- Closes the rear of a dry electronics tube, carries its lead sockets and guides a plug-in battery. 1,500 a year.
- Datum: centre of the tube's rear face; distances aft, angles from port upward.
- Tube: 115 outside; bore 112.2 for 8.5 deep, then 111.2 from 10.2 to 20. M4 screws top and bottom, 4 in.
- Sockets at 9, seated 56.5 from the axis: ten M8, with inside nuts, clocked by two flats 12 apart, fore and aft on their heads, at ±35.5°, ±52° and 19° on both sides; three M10 x 1 at 0°, 180°, −90°.
- Four frame stays, M3, at 9 and ±68° on both sides.
- Battery skirt: 110.1 bore, from 18 to 36.5. Its contact socket, M16 x 1, seats on the axis at 32.
- Electronics tray: foot at 24; two M3, 26 apart, 42.2 below the axis.
- 1.0 MPa of sea water outside and behind.

Seals, pilot and wall share one axis, so the part is turned from 6061, with the socket seats milled afterwards, and anodised.

Forward, a stepped spigot enters the tube. Its two grooves, 108 across, squeeze 2 mm O-rings by 20 % in the 111.2 bore. The M4 screws' tips stand in blind holes of the wider step, on the wet side of the seals.

The middle ring is 7.5 mm thick under the socket seats. Pockets milled from inside give the M8 nuts flat seats. Behind it a pilot of 109.8 guides the battery's skirt for 14 mm, with 0.15 mm all round.

The rear wall is 5 mm thick within a radius of 41. Pressure gives 0.75 x 41² / 5² = 50 MPa with a stiff rim, 83 with a free one, and more round the contact's hole. The hole can double the stress in the middle: 2 x 83 = 166 MPa with a free rim, below the 240 at which 6061-T6 yields. The true rim lies between the two. A wall of 4 mm would have no sure reserve: with a free rim it could reach 2 x 130 = 260 MPa at the hole. Outside that radius the wall is 8 mm thick, so the tray's M3 holes end blind and only sealed fittings pass through.

The part in CadQuery (millimetres):

```python
"""Bulkhead. x points to port, y down and z aft; the brief's datum, the centre of the tube's rear face, lies at z = 36."""

from math import atan2, cos, degrees, radians, sin
import cadquery as cq

RAIL_X = 25.5
RAIL_Z = 63
HULL_R = 57.5
SPIGOT_R = 55.5
SPIGOT_L = 19.5
SPIGOT_BORE = 51.3
GLAND_R = 54
GROOVE_W, SEAL_AT = 2.7, (12, 16)  # grooves for 2 mm O-rings, which are stretched into them, from the shoulder
LAND_R, LAND_L, DOG_AT, DOG_DEPTH = 56, 8, 4, 2.2  # the step in which two screws' tips hold and clock a spigot; the O-rings pass their holes untouched
HULL_REAR = 36
RING_END, BULKHEAD_BORE, BULKHEAD_LEDGE, BULKHEAD_WALL = 54, 49, (41, 60), (63, 68)  # the ledge: radius, z
PORT_Y, PORT_SEAT = 45, 56.5
MOTOR_PORTS = (35.5, 52)
LAMP_PORT = 19
STAY_ANGLE = degrees(atan2(RAIL_Z, RAIL_X))
TRAY_SCREWS = [(-13, -42.2), (13, -42.2)]
CAN_BORE = 55.05
PITCHES = {3: 0.5, 10: 1}


def corners(profile):
    """The points of a half section (r, z); a third number chamfers that corner."""
    points = []
    for k, p in enumerate(profile):
        here = cq.Vector(*p[:2])
        near = [cq.Vector(*profile[i % len(profile)][:2]) for i in (k - 1, k + 1)]
        points += [here + (q - here).normalized() * p[2] for q in near] if len(p) > 2 else [here]
    return [(p.x, p.y) for p in points]


def lathe(profile):
    """A half section turned about z."""
    return cq.Workplane("XZ").polyline(corners(profile)).close().revolve(360, (0, 0, 0), (0, 1, 0))


def grooves(r, root, places, width=GROOVE_W):
    """Points of O-ring grooves in a spigot, in the order in which a profile passes them."""
    return [p for z in places for p in ((r, z - width / 2), (root, z - width / 2), (root, z + width / 2), (r, z + width / 2))]


def drill(at, along, profile):
    """A drill's half section, turned and set at a point along a direction."""
    return lathe(profile).val().moved(cq.Location(cq.Plane(at, normal=along)))


def hole(at, along, d, depth):
    """A drilled hole."""
    return drill(at, along, [(0, -0.2), (d / 2, -0.2), (d / 2, depth), (0, depth + 0.3 * d)])


def tapped(at, along, size, length, through=False):
    pitch = PITCHES[size]
    d = round(size - pitch, 2)
    depth, tap_depth = length + pitch * (4 if through else 1.6), length + 2 * pitch * through
    return drill(at, along, [(0, -0.2), (size / 2, -0.2), (size / 2, tap_depth), (d / 2, tap_depth), (d / 2, depth), (0, depth + 0.3 * d)])


UP = cq.Vector(0, 0, 1)


def port(angle):
    """The way out of the hull at an angle from x toward the top, in a hull piece's own frame."""
    return cq.Vector(cos(radians(angle)), -sin(radians(angle)), 0)


def on_ring(angle):
    """The seat of a port and the way into the hull."""
    return port(angle) * PORT_SEAT + UP * PORT_Y, port(angle) * -1


def mirrored(angles):
    return [a for angle in angles for a in (angle, 180 - angle)]


CONTACT_THREAD, PILOT_R, PILOT_BORE = 16, CAN_BORE - 0.15, 52.4
SPIGOT_END = HULL_REAR - SPIGOT_L
BULKHEAD = [
    (BULKHEAD_BORE, HULL_REAR + 1),
    (SPIGOT_BORE, HULL_REAR - 2),
    # a stepped spigot with two O-ring grooves, from its end to its shoulder
    (SPIGOT_BORE, SPIGOT_END, 0.5),
    (SPIGOT_R, SPIGOT_END, 0.8),
    *grooves(SPIGOT_R, GLAND_R, [HULL_REAR - z for z in reversed(SEAL_AT)]),
    (SPIGOT_R, HULL_REAR - LAND_L - 1),
    (LAND_R, HULL_REAR - LAND_L),
    (LAND_R, HULL_REAR),
    (HULL_R, HULL_REAR, 0.3),
    (HULL_R, RING_END, 0.3),
    (PILOT_R, RING_END),
    (PILOT_R, BULKHEAD_WALL[1], 1),
    (CONTACT_THREAD / 2, BULKHEAD_WALL[1]),
    (CONTACT_THREAD / 2, BULKHEAD_WALL[0]),
    (BULKHEAD_LEDGE[0], BULKHEAD_WALL[0]),
    BULKHEAD_LEDGE,
    (PILOT_BORE, BULKHEAD_LEDGE[1]),
    (PILOT_BORE, RING_END - 1),
    (BULKHEAD_BORE, RING_END - 1),
]
ENTRY_ANGLES = [*mirrored([MOTOR_PORTS[0], -MOTOR_PORTS[0], MOTOR_PORTS[1], -MOTOR_PORTS[1]]), *mirrored([LAMP_PORT])]
STAY_ANGLES = mirrored([STAY_ANGLE, -STAY_ANGLE])
SPARE_PORT, SENSOR_PORT, GRABBER_PORT = 0, 180, -90
SOCKET_ANGLES, FLAT_W = (SPARE_PORT, SENSOR_PORT, GRABBER_PORT), 16
ENTRY_THREAD = 8
ENTRY_FLATS = 12
NUT_SEAT = 49.2
NUT_SEAT_W = 11
NUT_SEAT_R = 6
NUT_SEAT_END = PORT_Y + 6.5
BULKHEAD_FLATS = {FLAT_W: (*SOCKET_ANGLES, *STAY_ANGLES), ENTRY_FLATS + 0.2: ENTRY_ANGLES}  # seats of fittings and stays, by their width
RING_T = PORT_SEAT - BULKHEAD_BORE + 0.3
BULKHEAD_PORTS = [
    *(hole(*on_ring(a), ENTRY_THREAD + 0.2, RING_T + 1) for a in ENTRY_ANGLES),
    *(tapped(*on_ring(a), 10, RING_T, through=True) for a in SOCKET_ANGLES),
    *(tapped(*on_ring(a), 3, 4.8) for a in STAY_ANGLES),
]
# Blind holes in the spigot for the tips of the tube's top and bottom screws. Their heads seat on the tube
# and their tips stay clear of the floor, so that the tube stays round.
DOG_SEATS = [hole((0, side * LAND_R, HULL_REAR - DOG_AT), (0, -side, 0), 4.1, DOG_DEPTH) for side in (1, -1)]
BULKHEAD_HOLES = [*(tapped((x, -z, BULKHEAD_LEDGE[1]), UP, 3, 4.8) for x, z in TRAY_SCREWS), *DOG_SEATS]

bulkhead = lathe(BULKHEAD)

for width, angles in BULKHEAD_FLATS.items():
    for a in angles:
        seat = cq.Plane(on_ring(a)[0], xDir=UP, normal=port(a))
        bulkhead = bulkhead.cut(cq.Workplane(seat).box(width, 30, 5, centered=(True, True, False)))

nut_seat = (
    cq.Workplane("XY", origin=(NUT_SEAT - NUT_SEAT_R, 0, NUT_SEAT_END))
    .slot2D(NUT_SEAT_W + 2 * NUT_SEAT_R, 2 * NUT_SEAT_R, 90)
    .extrude(HULL_REAR - 2 - NUT_SEAT_END)
)
for a in ENTRY_ANGLES:
    bulkhead = bulkhead.cut(nut_seat.rotate((0, 0, 0), (0, 0, 1), -a))

for tool in BULKHEAD_PORTS + BULKHEAD_HOLES:
    bulkhead = bulkhead.cut(cq.Workplane(obj=tool))

result = bulkhead
```
